- Wipes dust and chips off a hardened steel shaft ahead of a guide's rollers, and leaves a film of oil on it.
- Positions are measured across the rail from its centre line.
- Shaft: 6 mm diameter, centre at 11 mm. Only its inner side, up to 10 mm, is exposed.
- Holder: a pocket 5.8 mm high and 1.3 mm deep along the shaft, centred on the shaft's height. It is closed at 5.2 mm and open toward the shaft.
- Nothing may reach past 9.5 mm, where the channel wall is near.
- No glue or screws; replaced by hand from time to time.
- The shaft slides past in both directions.
- 40,000 a year.

Felt does both jobs: it holds oil and sweeps dry dust. It also cuts cleanly on a steel-rule die, which suits 40,000 small flat pieces a year.

The piece is 1.5 mm thick and 6 mm high, 0.2 mm more than the pocket each way, so squeeze alone holds it. It starts at the pocket's closed end at 5.2 mm and stops at 9.5 mm.

The hollow for the shaft has a radius of 2.6 mm about the shaft's centre, against the shaft's 3 mm. The felt is therefore pressed 0.4 mm all along the contact and can wear a little before it leaves the surface. Behind the hollow 3.2 mm of felt remains, and the horns above and below are about 0.9 mm wide at their tips, enough to come off the die whole.

CAD program (build123d, mm):

```python
"""Wiper."""

from build123d import *

CHANNEL_W = 20
SHAFT_D = 6
SHAFT_Y = 11
CAP_GAP = 0.5  # channel wall to the holder's tongue, and so to the felt's end
FELT_T = 1.5
FELT_H = 6
FELT_BACK = 5.2
FELT_WIPE = 0.4
TONGUE_W = CHANNEL_W - 2 * CAP_GAP

with BuildPart() as wiper:
    with BuildSketch():
        with Locations((FELT_BACK, 0)):
            Rectangle(TONGUE_W / 2 - FELT_BACK, FELT_H, align=(Align.MIN, Align.CENTER))
        with Locations((SHAFT_Y, 0)):
            Circle(SHAFT_D / 2 - FELT_WIPE, mode=Mode.SUBTRACT)
    extrude(amount=FELT_T / 2, both=True)

result = wiper.part
```
